We need the bottom half of the housing for a bench thermo shaker of 7.15 kg, which is lifted by hand from below. Heights count from the bench, x and y from the middle of the four feet.

- Rubber feet, 20 mm across and 12 high, stand at (±76, ±107).
- The iron chassis deck has its underside at 15, with M4 threads over the feet.
- The upper shell meets this part at 32 high, on an outline 195 wide, from y −145.5 (bowed, R 385) to 129. Its rebate starts 1.4 mm in from the outside and is 3.2 high. In front it has a notch of 136.4 × 5.2, whose ends lean in by 15° and whose top corners have R 3.
- Its screw bosses, 7 mm across, end at 96 high, at (±80, −83) and (±76, 45). The deck leaves 10 mm free round their axes.

The shells' widths can differ by 0.9 mm. Mains parts stand above. Make 2,000 a year.

The weight should go straight into the feet and not bend the floor. A 3 mm web therefore lies between each foot and the deck, and one M4 screw clamps all three. Each web carries 70 N / 4 = 18 N.

At 2,000 a year a mould pays. PC-ABS is tough, and the V0 grade suits a floor under mains parts, which stays closed. Walls are 3 mm, and 2.7 mm in the sloped front.

Between the corner pads the underside arches up by 7 mm, to 11 mm above the bench, so fingertips get under it. More wouldn't fit: the floor's top is then at 14, 1 mm below the deck. The bottom edge is rounded by 2.5 mm all round, over the arches too. If it were rounded before the arches are cut, they would leave it sharp just where the fingers lift.

Four posts reach up to the bosses. They taper by 1° to 12 mm at the top and are cored from below. That leaves walls of about 2 mm, which don't sink, and lets the screws in.

The lip is 3 mm high with 0.5 mm of play a side, which takes up the 0.9 mm. Lengthwise that would be too little: over 274.5 mm the shells can differ by 0.9 × 274.5 / 195 = 1.27 mm, against 1 mm of play in all, so the lip could jam. At the front and rear its outside is therefore set in by 0.2 mm more, which gives 1.4 mm in all and leaves the lip 0.9 mm thick there. A tongue fills the front notch. Over its width the shells can differ by 0.9 × 136 / 195 = 0.63 mm. With only 0.2 mm of play a side it could jam by 0.1 mm a side and, on its 15° ends, hold the seam open by 0.4 mm. It is therefore 135.4 mm wide, which gives it 0.5 mm a side like the lip.

The part in FreeCAD (millimetres):

```python
"""Lower shell. The origin lies on the bench, 17 mm in front of the middle of the four feet; the front is toward -y."""

import math
import FreeCAD as App
import Part
from FreeCAD import Vector

UP = Vector(0, 0, 1)


def four(x, y, about=(0, 0)):
    return [(about[0] + i * x, about[1] + j * y) for j in (-1, 1) for i in (-1, 1)]


WALL, DRAFT, SKIN = 3, 1, 1.4
ROOT_R = 1
BOTTOM, SEAM = 4, 32
HALF, REAR = 97.5, 146
FOOT_LINE, SEAM_LINE = (BOTTOM, 95, -116, 145, 19), (SEAM, HALF, -128.5, REAR, 17)
LIP_LINE = (SEAM, HALF, -128.3, REAR - 0.2, 17)  # set in at the front and rear, as the shells scatter more in length
BOW_R, REAR_R, EDGE_R = 385, 5, 2.5
SIDE_ARCH, FRONT_ARCH, ARCH_Y = (132, 7), (110, 7), 50  # span, rise
ARCH_BLEND = 10  # from the arches to the corner pads, inside and outside
TONGUE_W = 135.4  # 0.5 of play a side in the upper shell's notch
TONGUE_H = 5
TONGUE_LEAN = 15
LIP_H, LIP_PLAY = 3, 0.5  # the play takes up the scatter of both shells' widths
POSTS, POST_TOP, POST_D, POST_WALL = [(-80, -66), (80, -66), (-76, 62), (76, 62)], 96, 12, 2
FEET = four(76, 107, (0, 17))
FOOT_D = 20
FOOT_H = 12
DECK_Z = FOOT_H + WALL


def outline(line, inset):
    """The housing's plan at one height: bowed front, straight sides."""
    z, half, front, rear, corner = line
    bow_y = front + BOW_R
    # centres of the front and rear corners
    x = half - corner
    y = bow_y - math.sqrt((BOW_R - corner) ** 2 - x**2)
    rear_x, rear_y = half - REAR_R, rear - REAR_R
    a = math.degrees(math.asin(x / (BOW_R - corner)))
    side, back = half - inset, rear - inset
    return Part.Wire([
        Part.makeCircle(BOW_R - inset, Vector(0, bow_y, z), UP, 270 - a, 270 + a),
        Part.makeCircle(corner - inset, Vector(x, y, z), UP, 270 + a, 360),
        Part.makeLine(Vector(side, y, z), Vector(side, rear_y, z)),
        Part.makeCircle(REAR_R - inset, Vector(rear_x, rear_y, z), UP, 0, 90),
        Part.makeLine(Vector(rear_x, back, z), Vector(-rear_x, back, z)),
        Part.makeCircle(REAR_R - inset, Vector(-rear_x, rear_y, z), UP, 90, 180),
        Part.makeLine(Vector(-side, rear_y, z), Vector(-side, y, z)),
        Part.makeCircle(corner - inset, Vector(-x, y, z), UP, 180, 270 - a),
    ])


def cone(d, h, x, y, z=0):
    """A drafted round, d across at its narrow end: the top."""
    wide = d / 2 + h * math.tan(math.radians(DRAFT))
    return Part.makeCone(wide, d / 2, h, Vector(x, y, z))


def notch(x, width, height, y, lean=TONGUE_LEAN):
    """A drafted, round-cornered block that stands on the seam and reaches 40 forward of y."""
    low = width / 2
    high = low - height * math.tan(math.radians(lean))
    side = Part.makePolygon([
        Vector(x - low, y, SEAM),
        Vector(x + low, y, SEAM),
        Vector(x + high, y, SEAM + height),
        Vector(x - high, y, SEAM + height),
        Vector(x - low, y, SEAM),
    ])
    body = Part.Face(side).extrude(Vector(0, -40, 0))
    corners = [e for e in body.Edges if e.BoundBox.ZMin > SEAM + height - 0.1 and e.BoundBox.YLength > 1]
    return body.makeFillet(3, corners)


def arches(grow):
    """Two barrels that cross under the floor."""
    barrels = []
    for (span, rise), (x, y), turn in ((SIDE_ARCH, (-200, ARCH_Y), 0), (FRONT_ARCH, (0, -200), 90)):
        r = span**2 / 8 / rise + rise / 2
        barrel = Part.makeCylinder(r + grow, 400)
        # lying down, with the seam line underneath
        lie = App.Rotation(UP, turn) * App.Rotation(Vector(0, 1, 0), 90)
        barrel.Placement = App.Placement(Vector(x, y, BOTTOM + rise - r), lie)
        barrels.append(barrel)
    return barrels


def tub(inset):
    """The lower shell's body, arched between four corner pads."""
    body = Part.makeLoft([outline(FOOT_LINE, inset), outline(SEAM_LINE, inset)], True, True)
    floor = BOTTOM + inset
    if inset:
        body = body.cut(Part.makeBox(400, 400, floor, Vector(-200, -200, 0)))
    body = body.cut(arches(inset))
    # the pads' straight edges along the arches, not those along the walls
    pads = [e for e in body.Edges if e.BoundBox.ZMax < floor + 0.1]
    blend = [e for e in pads if abs(e.CenterOfMass.x) < 60 or abs(e.CenterOfMass.y - ARCH_Y) < 67]
    body = body.makeFillet(ARCH_BLEND, blend)
    # the bottom edge comes last, so that it is round over the arches too, where the fingers lift
    walls = [f for f in body.Faces if f.BoundBox.ZMax > SEAM - 1]
    edge_r = WALL / 2 if inset else EDGE_R
    return body.makeFillet(edge_r, [e for f in walls for e in f.Edges if e.BoundBox.ZMax < SEAM - 1])


towers = [cone(FOOT_D + 1 + 2 * WALL, DECK_Z - BOTTOM, x, y, BOTTOM) for x, y in FEET]
towers += [cone(POST_D, POST_TOP - BOTTOM, x, y, BOTTOM) for x, y in POSTS]
towers = Part.makeCompound(towers).cut(arches(1))

lip = Part.Face(outline(LIP_LINE, SKIN + LIP_PLAY)).extrude(Vector(0, 0, LIP_H))

# the tongue's front follows the upper shell's drafted bow
bow_h = TONGUE_H + 1
bow = Part.makeCone(
    BOW_R, BOW_R - bow_h * math.tan(math.radians(DRAFT)), bow_h, Vector(0, SEAM_LINE[2] + BOW_R, SEAM)
)
tongue = bow.common(notch(0, TONGUE_W, TONGUE_H, -100))

shell = tub(0).fuse(lip).fuse(tongue)
shell = shell.cut(tub(WALL))
shell = shell.cut(Part.Face(outline(SEAM_LINE, WALL)).extrude(Vector(0, 0, TONGUE_H)))
shell = shell.fuse(towers.Solids).removeSplitter()

# the towers' feet, where they meet the floor
rounds = [f for f in shell.Faces if isinstance(f.Surface, Part.Cone)]
roots = [e for f in rounds for e in f.Edges if e.BoundBox.ZMax < DECK_Z - 0.5]
shell = shell.makeFillet(ROOT_R, roots)

for x, y in FEET:
    shell = shell.cut(cone(FOOT_D + 1, FOOT_H, x, y))
    shell = shell.cut(Part.makeCylinder(2.25, DECK_Z, Vector(x, y, 0)))
for x, y in POSTS:
    shell = shell.cut(cone(POST_D - 2 * POST_WALL, POST_TOP - WALL, x, y))
    shell = shell.cut(Part.makeCylinder(1.9, POST_TOP, Vector(x, y, 0)))

result = shell
Part.show(result)
```
